Drawers in a steel cabinet run on ball slides, and this part holds the fixed rails of three slides, one above the other at a pitch of 192 mm. The rails must sit 21.4 mm inward of the side panel's flat inner face, so that the moving rails pass the corner posts. The side panel is 0.6 mm steel. Each rail is 35 mm high, with 4.3 mm holes, and rests on two of these parts 288 mm apart. With a loaded drawer fully out, the front one takes about 96 N downward from each rail and the rear one about 31 N upward. Four go into each cabinet, so 8,000 are needed a year, in batches and without special dies.

A hat section puts the rail at the right distance, and its feet stand out beside the crown, so one spot-welding electrode reaches them from inside the cabinet while the other presses on the panel's outer face. It is 21.4 mm high overall, with a 30 mm crown for the rails and two 15 mm feet for the welds. At 424 mm long it runs 20 mm past the outer holes.

The sheet is DC01 of 1.0 mm, against 0.6 mm in the panel, because each rail loads it through a single rivet. The three holes are cut at 4.25 mm, for 4 mm blind rivets whose tails have room inside the hat.

It is laser cut and folded with standard tools. A jig pins the rivet holes while it is welded to the side, so the slides' position doesn't depend on the outline. Side and carrier are then powder coated together. The coat, about 0.075 mm thick, would close 4.1 mm holes to about 3.95 mm, too tight for a 4 mm rivet. So they are cut at 4.25 mm, which leaves 4.1 mm once coated.

The model, in CadQuery:

```python
"""Slide carrier. The rails lie on the crown's face at z = 0, and the feet meet the side panel at z = 21.4; y runs up the cabinet."""

import cadquery as cq

T = 0.6
CARRIER_T = 1.0
BEND_R = 1.0  # inside; thicker sheet bends at its thickness
BLIND_RIVET_HOLE = 4.25  # as cut; the coat leaves 4.1
STILE = 22
RAIL_H = 19
CASE_Z = 103  # underside of the case
FLOOR_Z = CASE_Z + RAIL_H
HAT_CROWN, HAT_FOOT = 30, 15
CARRIER_H = STILE - T  # brings a slide level with the stile
GAP, PITCH = 3, 192
DRAWER_Z = [FLOOR_Z + GAP + n * PITCH for n in range(3)]
CARRIER_L = 2 * (PITCH + 20)


def hat(length, height, t):
    x, z = HAT_CROWN / 2, height - t
    radius = max(BEND_R, t)
    lower = [(-x - HAT_FOOT, z), (-x, z), (-x, 0), (x, 0), (x, z), (x + HAT_FOOT, z)]
    upper = [(x + HAT_FOOT, height), (x - t, height), (x - t, t),
             (t - x, t), (t - x, height), (-x - HAT_FOOT, height)]
    strip = cq.Workplane("XZ").polyline(lower + upper).close().extrude(length / 2, both=True)
    bends = [
        (x, z, radius),
        (x - t, height, radius + t),
        (x - t, t, radius),
        (x, 0, radius + t),
    ]
    for bend_x, bend_z, r in bends:
        for side in (-1, 1):
            corner = cq.selectors.NearestToPointSelector((side * bend_x, 0, bend_z))
            strip = strip.edges(corner).fillet(r)
    return strip


rivet_holes = (
    cq.Workplane("XY")
    .rarray(1, PITCH, 1, len(DRAWER_Z))
    .circle(BLIND_RIVET_HOLE / 2)
    .extrude(CARRIER_T)
)

result = hat(CARRIER_L, CARRIER_H, CARRIER_T).cut(rivet_holes)
```
